We need the body of a 750 W servo motor, 60,000 a year. Measure from the mounting face, rearward positive, y up.

- Machine: spigot 70 h7, 3 high; four M6 cap screws on a 90 circle at 45 degrees, driven from behind; flange 80 square.
- Shaft seal: 30 x 5, from -3 to 2.
- Front bearing: 42 across, 3.5 to 15.5, entered from the rear and held both ways. It carries 648 N radially and 145 N of thrust.
- Stator: steel, 75.09 across, 20.5 to 56.2, shrunk in; winding forward to 12.3 outside radius 24.4; 2 mm dowel at 54.5, 105 degrees.
- Rear shield: joint at 75, register 75.36 across and 4.5 long. M3 screws at (35.7, 21.7) and (-35.2, 21), each repeated every 90 degrees.
- Power socket on top: 12 mm port at 65.2; M2 screws at 61, 8.2 and 12.3 each side.
- Resin: poured round the stator once it is in, from the front wall up to 64.9, with port and M2 threads plugged meanwhile.

The motor must keep out water jets, runs near 100 C, and reacts 7.17 N m.

The bearing, stator and shield all enter from the rear, so I make a cup with a closed front. At this volume it is die-cast in A380. Bearing seat, stator seat and register are then turned from the open end, and spigot and seal bore from the front.

The body is 80 square, which leaves 2.5 of wall beside the stator. Corner channels 14 deep let the M6 heads in, with 0.1 to spare at the root. The lobes between them take the eight M3 holes, blind and threaded 11 deep, so they open no path for water. The four M2 holes and the dowel's hole do pass through the wall, and the resin shuts them off from inside.

The bearing stands in a boss 48 across, inside the winding's front end. A shoulder stops it in front and a circlip groove behind. Six ribs, 2.5 thick and 7 high, tie boss and wall to the front. Behind the spigot the metal would be 5.8 thick, so three pockets 2 deep bring it to 3.8, closer to the other walls. The stator's room has 0.55 degrees of draft as cast.

CAD program (CadQuery, mm):

```python
"""Housing."""

from math import cos, radians, sin, tan
import cadquery as cq

FRAME = 80
CHANNEL, CHANNEL_R, EDGE_R = 14, 7.5, 1.5
STOCK = 0.4  # on machined faces of the castings
LEAD_IN = 0.4
COVER_SCREW_AT = (-35.2, 21)
SHIELD_SCREW_AT = (35.7, 21.7)  # holds the shield alone; the screw above also holds a cover behind it
M3_CORE = 2.5
HOUSING_L, FLANGE_T, FLANGE_R = 75, 8, 3
BOLT_CIRCLE, BOLT_D, BOLT_CHAMFER = 90, 6.6, 1
SPIGOT_D, SPIGOT_H = 69.98, 3
POCKET_DS, POCKET_DEPTH, POCKET_RIB = (45, 62), 2, 6
RELIEF_D, RELIEF_W = 92.6, 2.65
FRONT_WALL, BOSS_D, BOSS_END = 2.8, 48, 18.6
RIBS, RIB_T, RIB_H, CORE_DRAFT = 6, 2.5, 7, 0.55
SEAT_D, REGISTER_D, SEAT_END = 75, 75.4, 58
LOBE_THREAD, LOBE_DRILL = 11, 13.5
FRONT_BEARING, FRONT_BEARING_Z = (20, 42, 12), 3.5  # 6004
BORE_CLIP = (44.5, 1.85, 1.75)  # DIN 472: groove diameter, groove width, thickness
SEAL_D, SEAL_W = 30, 5
SEAL_STOP_D, BEARING_RELIEF_D = 28.6, 37
BORE_CLIP_Z = FRONT_BEARING_Z + FRONT_BEARING[2]
STACK_Z = 20.5
TEETH = 12
TOOTH_PITCH = 360 / TEETH
DOWEL, DOWEL_ANGLE, DOWEL_Z, DOWEL_TIP_R = (2, 4), 90 + TOOTH_PITCH / 2, 54.5, 36.6  # runs in a groove in the stator's back, and clocks the stator
POWER_X = 65.2
POWER_PORT_D = 12
POWER_SCREWS = [(-4.2, -8.2), (-4.2, 8.2)]
POWER_SOCKET_SCREWS = [(-4.2, -12.3), (-4.2, 12.3)]


def polar(r, angle):
    return r * cos(radians(angle)), r * sin(radians(angle))


def turned(point, angle):
    x, y = point
    return x * cos(radians(angle)) - y * sin(radians(angle)), x * sin(radians(angle)) + y * cos(radians(angle))


COVER_SCREWS, SHIELD_SCREWS = [[turned(at, 90 * k) for k in range(4)] for at in (COVER_SCREW_AT, SHIELD_SCREW_AT)]
BOLT_HOLES = [polar(BOLT_CIRCLE / 2, 45 + 90 * k) for k in range(4)]
DOWEL_AT = cq.Plane(origin=(*polar(DOWEL_TIP_R, DOWEL_ANGLE), DOWEL_Z), xDir=(0, 0, 1), normal=(*polar(1, DOWEL_ANGLE), 0))


def on_top(z, height=FRAME / 2):
    """A connector's frame on top of the body."""
    return cq.Plane(origin=(0, height, z), xDir=(0, 0, 1), normal=(0, 1, 0))


def round_piece(corners, rounds=None):
    """A round piece from the (diameter, z) corners of its half section; rounds gives some of them a radius."""
    points = [(d / 2, z) for d, z in corners]
    section = cq.Sketch().polygon([*points, points[0]])
    for k, r in (rounds or {}).items():
        section = section.reset().vertices(cq.selectors.NearestToPointSelector((*points[k], 0))).fillet(r)
    return cq.Workplane("XZ").placeSketch(section.reset()).revolve(360, (0, 0, 0), (0, 1, 0))


def body(length):
    """The body's square with its four corner channels."""
    across = FRAME - 2 * CHANNEL

    def reach(edge):
        return max(abs(edge.Center().x), abs(edge.Center().y))

    return (
        cq.Workplane("XY").rect(FRAME, across).extrude(length)
        .union(cq.Workplane("XY").rect(across, FRAME).extrude(length))
        .edges("|Z").filter(lambda e: reach(e) < FRAME / 2 - 1).fillet(CHANNEL_R)
        .edges("|Z").filter(lambda e: reach(e) > FRAME / 2 - 0.01).fillet(EDGE_R)
    )


def tapped_hole(d, core, thread, drilled):
    """A blind tapped hole under z = 0, with the drill's point."""
    point = core / 2 / tan(radians(70))
    return round_piece([(0, 0), (d, 0), (d, -thread), (core, -thread), (core, -drilled), (0, -drilled - point)]).val()


SEAL_Z = SEAL_W - SPIGOT_H
SPIGOT_PROFILE = [(SPIGOT_D - 2 * LEAD_IN, -SPIGOT_H), (SPIGOT_D, LEAD_IN - SPIGOT_H), (SPIGOT_D, 0)]
SEAL_BORE = [(SEAL_D + 2 * LEAD_IN, -SPIGOT_H), (SEAL_D, 2 * LEAD_IN - SPIGOT_H), (SEAL_D, SEAL_Z), (SEAL_STOP_D, SEAL_Z), (SEAL_STOP_D, FRONT_BEARING_Z)]
STATOR_SEAT = [(REGISTER_D + 0.8, HOUSING_L), (REGISTER_D, HOUSING_L - 1), (REGISTER_D, SEAT_END + 0.6), (SEAT_D, SEAT_END), (SEAT_D, STACK_Z)]
BEARING_SEAT = [(FRONT_BEARING[1] + 2 * LEAD_IN, BOSS_END), (FRONT_BEARING[1], BOSS_END - LEAD_IN), (FRONT_BEARING[1], FRONT_BEARING_Z)]


def cored_d(z):
    """The stator's room, as cast."""
    return REGISTER_D - 0.5 - 2 * (HOUSING_L + STOCK - z) * tan(radians(CORE_DRAFT))


def housing_casting():
    rear, face, relief = HOUSING_L + STOCK, -SPIGOT_H - STOCK, FRONT_BEARING_Z - 0.5
    mouth, floor = cored_d(rear), cored_d(FRONT_WALL)
    casting = (
        cq.Workplane("XY", origin=(0, 0, -STOCK))
        .rect(FRAME, FRAME).extrude(FLANGE_T + STOCK)
        .edges("|Z").fillet(FLANGE_R)
        .union(body(rear))
        .union(round_piece([(0, 0), (SPIGOT_D + 1.2, 0), (SPIGOT_D + 0.8, face), (0, face)]))
    )
    # Stator room round the bearing boss
    casting = casting.cut(
        round_piece([(0, rear), (mouth, rear), (floor, FRONT_WALL), (BOSS_D + 1, FRONT_WALL), (BOSS_D, BOSS_END + STOCK),
                     (FRONT_BEARING[1] - 0.6, BOSS_END + STOCK), (FRONT_BEARING[1] - 1.6, FRONT_BEARING_Z + STOCK),
                     (BEARING_RELIEF_D + 0.8, FRONT_BEARING_Z + STOCK), (BEARING_RELIEF_D - 1, relief), (SEAL_STOP_D - 0.6, relief), (SEAL_STOP_D - 1.2, face), (0, face)],
                    {2: 1.5, 3: 1.5, 6: 0.8})
    )
    casting = casting.union(
        cq.Workplane("XY", origin=(0, 0, FRONT_WALL - 0.5))
        .polarArray((BOSS_D + floor) / 4, 0, 360, RIBS)
        .rect((floor - BOSS_D) / 2 + 2, RIB_T + 0.4)
        .extrude(RIB_H + 0.5, taper=3)
    )
    # Three pockets in the spigot's face
    pockets = cq.Sketch().circle(POCKET_DS[1] / 2).circle(POCKET_DS[0] / 2, mode="s")
    for angle in (0, 120, 240):
        pockets = pockets.push([polar(SPIGOT_D / 4, angle)]).rect(SPIGOT_D / 2, POCKET_RIB, angle=angle, mode="s").reset()
    pockets = pockets.vertices().fillet(1).reset()
    pocket_floor = POCKET_DEPTH - SPIGOT_H
    casting = (
        casting.cut(
            cq.Workplane(cq.Plane(origin=(0, 0, face), xDir=(0, 1, 0), normal=(0, 0, 1)))
            .placeSketch(pockets)
            .extrude(POCKET_DEPTH + STOCK, taper=8)
        )
        .edges(cq.selectors.BoxSelector((-FRAME, -FRAME, pocket_floor - 0.01), (FRAME, FRAME, pocket_floor + 0.01)))
        .fillet(0.6)
    )
    core = cq.Solid.makeCone(BOLT_D / 2 - 0.2, BOLT_D / 2 - 0.6, FLANGE_T + STOCK)
    return casting.cut(
        cq.Workplane("XY", origin=(0, 0, -STOCK)).pushPoints(BOLT_HOLES).eachpoint(lambda loc: core.moved(loc), True)
    )


# Turned: mounting face, spigot and seal bore; stator seat, bearing seat, circlip groove; relief behind the flange
housing = (
    housing_casting()
    .cut(round_piece([(0, -SPIGOT_H - 1), (2 * FRAME, -SPIGOT_H - 1), (2 * FRAME, 0), *SPIGOT_PROFILE[::-1], *SEAL_BORE, *BEARING_SEAT[::-1],
                      (BOSS_D + 4, BOSS_END), (BOSS_D + 4, STACK_Z), *STATOR_SEAT[::-1], (2 * FRAME, HOUSING_L), (2 * FRAME, HOUSING_L + 1), (0, HOUSING_L + 1)]))
    .cut(cq.Workplane("XY", origin=(0, 0, BORE_CLIP_Z)).circle(BORE_CLIP[0] / 2).extrude(BORE_CLIP[1]))
    .cut(cq.Workplane("XY", origin=(0, 0, FLANGE_T)).circle(FRAME).circle(RELIEF_D / 2).extrude(RELIEF_W))
)
housing = (
    housing.copyWorkplane(cq.Workplane(cq.Plane(origin=(0, 0, 0), xDir=(1, 0, 0), normal=(0, 0, -1))))
    .pushPoints(BOLT_HOLES)
    .cskHole(BOLT_D, BOLT_D + 2 * BOLT_CHAMFER, 90, depth=FLANGE_T + 1)
)
screw_hole = tapped_hole(3, M3_CORE, LOBE_THREAD, LOBE_DRILL)
housing = housing.cut(
    cq.Workplane("XY", origin=(0, 0, HOUSING_L))
    .pushPoints(COVER_SCREWS + SHIELD_SCREWS)
    .eachpoint(lambda loc: screw_hole.moved(loc), True)
)
# Port and M2 holes for the power socket and its plug; the stator's dowel lies under the socket too
housing = housing.cut(
    cq.Workplane(on_top(POWER_X))
    .circle(POWER_PORT_D / 2)
    .pushPoints(POWER_SCREWS + POWER_SOCKET_SCREWS).circle(1)
    .extrude(-5.5)
).cut(cq.Workplane(DOWEL_AT).circle(DOWEL[0] / 2).extrude(2 * DOWEL[1]))

result = housing
```
